We need a lid for the electronics space of an RF unit, which is also that space's only air inlet. A fan at the rear draws about 130 m³/h through it, over a control board that reaches from 3 to 254 mm behind the case front.

The lid lies between side panels 176 mm apart inside. Their top flanges cover its edges for 20 mm from the panels' outer faces, which are 180 mm apart; the bends have a 2 mm inside radius. Flush M3 screws come down through the flanges 79 mm either side of the centre line, seven a side, from 25 mm behind the case front at 63.5 mm pitch. The front panel's inner face is at 2 mm and the case ends at 420 mm. A bar and a flange support the front and rear edges.

No 12 mm finger may pass. Only 24 V lies below. Indoor air, 400 a year.

The side flanges hold the edges down and the bar and rear flange support the ends, so a flat 2 mm sheet of 5052 is enough, with no bends. At 172 x 418 mm it leaves 2 mm a side, which clears the inside radius of the panels' bends.

The vent is 798 holes of 3.6 mm, far below finger size. Together they open 81 cm², so 130 m³/h passes at about 4.4 m/s. The field is 137 mm wide and fits the 140 mm between the flanges. It lies toward the front, so the air crosses the board on its way to the fan.

That many equal holes suit a turret punch. The staggered pattern leaves webs of 1.9 mm, nearly the sheet's thickness, which is enough to punch. So dense a field within a plain border still bows the sheet, so it is levelled after punching, before the nuts go in. Fourteen 4.2 mm holes take M3 clinch nuts, because 2 mm of aluminium is too thin for a durable thread. A conductive conversion coat earths the lid.

The model, in FreeCAD:

```python
"""Top cover."""

import FreeCAD as App
import Part
from FreeCAD import Vector

SIDES = -1, 1  # left, right
CLINCH = {3: (4.2, 6.3, 1.5), 4: (5.4, 7.9, 2), 5: (6.4, 8.7, 2)}  # hole, body, height
WIDTH, LENGTH, HEIGHT = 180, 420, 470
T = 2  # all sheet is bent to an inner radius of its thickness
EDGE = 11
HALF, INNER = WIDTH / 2, WIDTH / 2 - T
COVER_Z = HEIGHT - 2 * T
TOP_VENT, TOP_VENT_Y = (3.6, 28, 5.5, 29, 4.75), 96

SIDE_COVER = [Vector(s * (HALF - EDGE), 25 + 63.5 * k, COVER_Z) for s in SIDES for k in range(7)]


def circles(points, d):
    """Outlines of the holes at these points."""
    return [Part.Wire(Part.makeCircle(d / 2, p)) for p in points]


def vent(pattern, u, v, z):
    """The holes of a staggered field about u, v; its lines run along v."""
    d, count, pitch, lines, spacing = pattern
    points = [Vector(u + (i - (lines - 1) / 2) * spacing, v + (j - (count - 1 - i % 2) / 2) * pitch, z)
              for i in range(lines) for j in range(count - i % 2)]
    return circles(points, d)


def sheet(u, v, z, holes):
    """A flat rectangle of sheet that rises from z."""
    rim = Part.makePolygon([Vector(u[0], v[0], z), Vector(u[1], v[0], z), Vector(u[1], v[1], z),
                            Vector(u[0], v[1], z), Vector(u[0], v[0], z)])
    face = Part.makeFace([rim] + holes, "Part::FaceMakerBullseye")
    return face.extrude(Vector(0, 0, T))


holes = vent(TOP_VENT, 0, TOP_VENT_Y, COVER_Z) + circles(SIDE_COVER, CLINCH[3][0])
cover = sheet((T - INNER, INNER - T), (T, LENGTH), COVER_Z, holes)

result = cover
Part.show(result)
```
